One half of a folding binocular head carries a prism that moves the light 38 mm sideways, from the hinge axis to the eyepiece axis. Heights are from the hinge face, where it turns up to 88 degrees on the other half's 33 mm knuckle. A 22.46 mm hollow pivot comes through from above. Its 27 mm head, 5.7 up, presses a 1.2 mm wave washer down with 70 N. The prism is 18 mm thick and lies from 10 to 28. A tube flange sits at 34 on three M2 screws, 17 mm from the eyepiece axis, at 0, 125 and 235 degrees from the outward direction. The 24 mm tube end dips 1 mm below that face. A scale cap with a 28.3 mm spigot, 2.8 long, closes the hinge at 34. An outer cover, 42 mm wide, takes four M2 side screws 26 mm from the hinge axis, at -23 and 25. Quantity: 20,000 a year.

The prism has to go in from the side and stay square to the hinge, so the housing is an A380 die casting, open outward and closed by the cover. A side core forms the prism's pocket.

Cast walls with draft can't locate glass. Two narrow lands are therefore milled 18.1 mm apart, which leaves 0.05 mm a side for cement.

The hinge wall is 4.5 mm thick, which with the 1.2 mm washer fills the 5.7 mm under the pivot's head. Its hole is reamed to 22.5 mm. The bearing face stands 0.2 mm proud and is milled, so only this ring rubs on the other half. The housings' flanks meet at either end of the turn and stop it there. At 70 N the ring carries about 0.2 MPa.

Above the wall the well widens to 28.4 mm, which passes the pivot's head and takes the cap's spigot. A 3 mm top plate carries the flange, with a hole of just over 25 mm around the tube. Lugs inside the opening take the cover's screws.

CAD program (CadQuery, mm):

```python
"""Near prism housing. z = 0 is 32 mm below the hinge face; the finished part's eyepiece is toward -x."""

from math import cos, radians, sin, tan
import cadquery as cq

PLASTIC_WALL = 2
EYE_X = 38
HALF_R = 21
KNUCKLE_R = 16.5
HALF_H = 66
KNUCKLE_H = 32
PLATE_Z = 63
SEAM_X = 22.5
PIVOT_D = 22.5
PIVOT_WALL = 4.5
PRISM = 18
PRISM_Z = 42
SCREW_D = 2
PRISM_SCREWS, FLANGE_SCREWS = [(26, 9), (26, 57)], (17, (0, 125, 235))
TUBE_THREAD = (24, 0.75)


def polar(r, angle):
    return r * cos(radians(angle)), r * sin(radians(angle))


def outline(corners):
    """A sketch from corners (x, y)."""
    return cq.Sketch().polygon([*corners, corners[0]]).reset()


def rectangle(x0, x1, y0, y1, r=0):
    sketch = cq.Sketch().push([((x0 + x1) / 2, (y0 + y1) / 2)]).rect(abs(x1 - x0), abs(y1 - y0)).reset()
    return sketch.vertices().fillet(r).reset() if r else sketch


def disc(d):
    return cq.Sketch().circle(d / 2)


def pad(sketch, start, end, draft, plane="XY"):
    """Extrudes a sketch from one height to another; with draft it narrows toward the end."""
    base = cq.Workplane(plane)
    body = base.placeSketch(sketch).extrude(abs(end - start), taper=draft)
    if end < start:
        body = body.mirror(plane)
    return body.translate(base.plane.zDir * start)


HALF = [(-7, 0), (8, -8.4), (20, -HALF_R), (EYE_X + HALF_R, -HALF_R), (EYE_X + HALF_R, HALF_R), (-7, HALF_R)]
LUG_Y, HALF_DRAFT, CAP_SEAT = HALF_R - PLASTIC_WALL - 0.1, 0.5, 28.4
FLANGE_AT = [(EYE_X + polar(FLANGE_SCREWS[0], a)[0], polar(FLANGE_SCREWS[0], a)[1]) for a in FLANGE_SCREWS[1]]
SIDEWAYS = "YZ"
LOW_POCKET = [(12.1, 3.4), (15.3, 3.4), (15.3, 14), (18.3, 14), (18.3, KNUCKLE_H - 2), (12.1, KNUCKLE_H - 2)]
HIGH_POCKET = [(12.1, KNUCKLE_H + 1), (18.3, KNUCKLE_H + 1), (18.3, 52), (15.3, 52), (15.3, PLATE_Z - 0.4), (12.1, PLATE_Z - 0.4)]
PRISM_POCKETS = [
    (outline(LOW_POCKET).vertices().fillet(0.8), 14),
    (outline(HIGH_POCKET).vertices().fillet(0.8), 10.2),
    (rectangle(-10.4, 14.1, KNUCKLE_H + 2, PLATE_Z - 1, 0.8), 16),
]  # outline and floor of each
POCKET_END, CHEEK_END, LAND_W, LAND_GAP, KNUCKLE_GAP = 8, 34, 2, PRISM + 0.1, 0.2  # each prism lies between two milled lands


def prism_core():
    """What the side core takes out of a prism housing."""
    middle, taper = PRISM_Z + PRISM / 2, tan(radians(HALF_DRAFT))
    half = PRISM / 2 + 0.06 + (CHEEK_END - POCKET_END) * taper
    core = cq.Workplane(origin=(SEAM_X, -30, -5)).box(80 - SEAM_X, 60, PLATE_Z + 5, centered=False)
    core = core.union(pad(rectangle(-15.4, 15.4, 3, PLATE_Z, 2), SEAM_X, 19.2, 3, SIDEWAYS))
    for sketch, floor in PRISM_POCKETS:
        core = core.union(pad(sketch, SEAM_X, floor, 1, SIDEWAYS))
    root = (CHEEK_END - 12) * taper
    for side in (-1, 1):
        for _, at in PRISM_SCREWS:
            lug = rectangle(side * 15.4, side * LUG_Y, at - 3.5, at + 3.5, 0.5)
            core = core.cut(pad(lug, SEAM_X, SEAM_X + 6.5, 0.8, SIDEWAYS))
        cheek = rectangle(side * (8 - root), side * (11.6 + root), middle - 4 - root, middle + 4 + root)
        core = core.cut(pad(cheek, 12, CHEEK_END, HALF_DRAFT, SIDEWAYS))
    core = core.union(pad(rectangle(-half, half, middle - half, middle + half), CHEEK_END, POCKET_END, HALF_DRAFT, SIDEWAYS))
    root = (CHEEK_END - POCKET_END) * taper
    reach = LAND_W / 2 - 0.4 + root
    for side in (-1, 1):
        land = rectangle(side * (PRISM / 2 - 0.1 - root), side * (10.5 + root), middle - reach, middle + reach)
        core = core.cut(pad(land, POCKET_END, CHEEK_END, HALF_DRAFT, SIDEWAYS))
    return core


def prism_housing():
    """The half with the upper knuckle; +x points to its eyepiece."""
    step, middle = KNUCKLE_H + KNUCKLE_GAP, PRISM_Z + PRISM / 2
    profile = (
        outline(HALF)
        .vertices("(not >X) and <Y").fillet(1.5).reset()
        .vertices(">X").fillet(HALF_R - 0.1).reset()
    )
    half = pad(profile, HALF_H, 0, HALF_DRAFT).union(pad(disc(2 * KNUCKLE_R), HALF_H, step, HALF_DRAFT))
    for relief in (disc(2 * KNUCKLE_R + 0.7), rectangle(-30, 7.1, -30, 30)):
        half = half.cut(pad(relief, 0, step, HALF_DRAFT))
    half = half.union(pad(disc(2 * KNUCKLE_R - 1.5), step, KNUCKLE_H, 10))

    # pivot bore and cap seat
    web = KNUCKLE_H + PIVOT_WALL
    bore = (
        cq.Workplane("XZ")
        .polyline([
            (0, KNUCKLE_H - 1), (PIVOT_D / 2, KNUCKLE_H - 1), (PIVOT_D / 2, web),
            ((CAP_SEAT - 1) / 2, web), (CAP_SEAT / 2, HALF_H), (0, HALF_H),
        ])
        .close()
        .revolve(360, (0, 0, 0), (0, 1, 0))
    )
    half = half.cut(bore).cut(prism_core())
    half = half.cut(pad(disc(TUBE_THREAD[0] + 1.2), PLATE_Z, HALF_H, -2).translate((EYE_X, 0, 0)))

    # milled lands
    half = half.cut(
        cq.Workplane(origin=(POCKET_END, -LAND_GAP / 2, middle - LAND_W))
        .box(CHEEK_END - POCKET_END, LAND_GAP, 2 * LAND_W, centered=False)
    )

    # tapped holes in the lugs and the end
    lug_holes = cq.Workplane("XZ").pushPoints(PRISM_SCREWS).circle(SCREW_D / 2).extrude(HALF_R, both=True)
    end_holes = cq.Workplane(origin=(0, 0, HALF_H)).pushPoints(FLANGE_AT).circle(SCREW_D / 2).extrude(-3.6)
    return half.cut(lug_holes).cut(end_holes)


result = prism_housing().mirror("YZ")
```
